- Connects a flat high vacuum valve body to a pipe through an ISO 2861 KF50 joint. Each valve has two, in line: 800 a year.
- Datum: the outer face of the body's plate. The plate has a 50 mm port with a recess round it, 54.1 mm across and 1.5 mm deep.
- The joint's face stands 18 mm out from the plate. It takes a standard centring ring in a 52.2 mm recess, and a hinged clamp on a 75 mm rim with a 15° back. Behind that taper the clamp leaves 57 mm for the neck.
- The 50 mm bore must stay clear.
- The valve may hang from one joint while someone leans on its handle: 200 N at 289 mm from the port's axis, or 58 N m of bending.
- Vacuum to 1e-8 mbar inside, air outside, baking at 150 °C. No crevice may face the vacuum unwelded.

Everything here is round about one axis, so the stub is turned from 304 hollow bar. The face, recess and bore are cut in one chucking, which keeps the centring ring true to the bore.

The length is 19.5 mm: 18 mm outside the plate and 1.5 mm in its recess. That short spigot, 54 mm in 54.1 mm, centres the stub for welding. Its 50 mm bore runs on from the plate's, so the joint can be reached and welded from the vacuum side.

The rim is 75 mm across and 3 mm thick, with the 15° taper behind it. About 12 mm of straight neck remains between taper and plate for the clamp.

A 54 mm neck stays inside the clamp's 57 mm and has a 2 mm wall. Its section modulus is about 4100 mm³, so the lean on the handle gives 58,000/4100 = 14 MPa. The ring's recess is 2.5 mm deep, within the thick rim.

The model, in CadQuery:

```python
"""Port stub. z = 0 is the spigot's end, 1.5 below the plate's outer face; z points out to the joint's face."""

from math import radians, tan
import cadquery as cq

EDGE = 0.3  # broken edges
BORE, KF_D, KF_RIM, KF_TAPER, KF_RECESS_D, KF_RECESS = 50, 75, 3, 15, 52.2, 2.5
NECK_D = 54
NECK_SEAT = 1.5
FACE_Z = 34
BODY_H = 32
STUB_L = FACE_Z - BODY_H / 2 + NECK_SEAT
STUB = [(BORE, 0), (NECK_D, 0), (NECK_D, STUB_L - KF_RIM - (KF_D - NECK_D) / 2 * tan(radians(KF_TAPER))),
        (KF_D, STUB_L - KF_RIM), (KF_D, STUB_L - EDGE), (KF_D - 2 * EDGE, STUB_L),
        (KF_RECESS_D + 2 * EDGE, STUB_L), (KF_RECESS_D, STUB_L - EDGE), (KF_RECESS_D, STUB_L - KF_RECESS),
        (BORE, STUB_L - KF_RECESS)]

result = (
    cq.Workplane("XZ")
    .polyline([(d / 2, z) for d, z in STUB])
    .close()
    .revolve(360, (0, 0), (0, 1))
)
```
